Behind the suction mouth of a robot vacuum some dirt gets flicked rearward by the roller, and this lip has to stop it. Taking the floor as datum, it hangs from a plastic guard whose underside is at 3.6 mm, in a slot that is cut up to 5.2 mm and can be made up to 2 mm wide and 152 mm long, about 19 mm behind the roller's axis; the roller's blades sweep a radius of 20.6 mm round an axis 20 mm up. It slides over hard floors, rugs and door sills in both directions, and 50,000 are needed a year.

Whatever hangs this low will be dragged over sills, so it must fold and stand up again. A plain strip of natural rubber does that. I make it 1 mm thick, with 1.6 mm of its height glued in the slot and 3.4 mm free.

It ends 0.2 mm above the floor. That stops all but fine grit, and doesn't rub all the time on a hard floor, where it would wear and cost drive power. At 151.5 mm it fills the slot's length. Upright, its nearest edge is about 3 mm outside the blades' circle. When the robot backs over a sill, the lip folds toward the roller and its tip comes to about 1.7 mm from that circle, so the roller still can't catch it.

The strip is flat and the same thickness everywhere, so a moulding tool would add nothing. A steel-rule die cuts it from sheet, 5 mm high, with its corners rounded by 0.5 mm.

The part in FreeCAD (millimetres):

```python
"""Scraper lip. Stops what the blades flick rearward; x runs to the robot's left from its centre line, y up from the floor, and z forward."""

import FreeCAD as App
import Part
from FreeCAD import Vector

SCRAPER_T = 1
SCRAPER = (-78.5, 73, 0.2, 5.2)


def plain(x0, x1, y0, y1, z0, z1, r):
    """Extrudes an outline without draft."""
    box = Part.makeBox(x1 - x0, y1 - y0, z1 - z0, Vector(x0, y0, z0))
    corners = [e for e in box.Edges if e.BoundBox.ZLength > (z1 - z0) / 2]
    return box.makeFillet(r, corners)


result = plain(*SCRAPER, 0, SCRAPER_T, 0.5)
Part.show(result)
```
